- Pivot for a flat door stay that stops a cabinet door when open and holds it by friction in between. One sits at each end of the stay.
- Datum: the flat seat under the pivot, which has an M5 thread on the axis.
- Stacked upward from the seat: nylon washer 1.6, stay 2.0, nylon washer 1.6, then a wave washer, 0.5 thick, that should be squeezed into 0.8. All washers are 8.4 bore, 16 outside. The stay's hole or slot is 8.25 wide.
- The screw must be fully tight without locking the stay.
- Pull from the stay: 230 N when the open door is shoved. It turns or slides slowly, a few times a week, without grease.
- Needed: 80 a year.

The friction has to come from the wave washer, never from how hard someone tightens the screw. So the bush is a solid distance piece: the screw clamps it to the seat, and its neck sets the gap.

The neck is 6.0 high, which is 1.6 + 2.0 + 1.6 for the stack plus 0.8 for the wave washer. That washer is 0.5 thick, so 0.3 is left before it lies flat; one 0.8 thick would lock the stay. At 8 mm across it runs in the 8.25 slot with 0.25 play. A 1.5 mm flange, 17 across, covers the 16 mm washers completely. The bore is 5.2 for the M5 screw.

Phosphor bronze slides on a steel stay without grease. At 230 N the stay's 2 mm edge presses on it with 230/(8 × 2) = 14 MPa, which is low for bronze. The bush is turned in one piece from bar, with neck, flange and bore on one axis, then tumbled to take the edges off.

The part in CadQuery (millimetres):

```python
"""Stay bush."""

import cadquery as cq

STAY_T = 2
STAY_WASHER = (8.4, 16, 1.6)
WAVE_GAP = 0.8
STAY_STACK = STAY_T + 2 * STAY_WASHER[2]
STAY_BUSH_D = 8
STAY_BUSH_H = 7.5
STAY_NECK_H = STAY_STACK + WAVE_GAP
STAY_FLANGE_D = 17
STAY_BORE = 5.2

result = (
    cq.Workplane("XY")
    .circle(STAY_BUSH_D / 2)
    .extrude(STAY_NECK_H)
    .faces(">Z")
    .workplane()
    .circle(STAY_FLANGE_D / 2)
    .extrude(STAY_BUSH_H - STAY_NECK_H)
    .faces(">Z")
    .workplane()
    .hole(STAY_BORE)
)
```
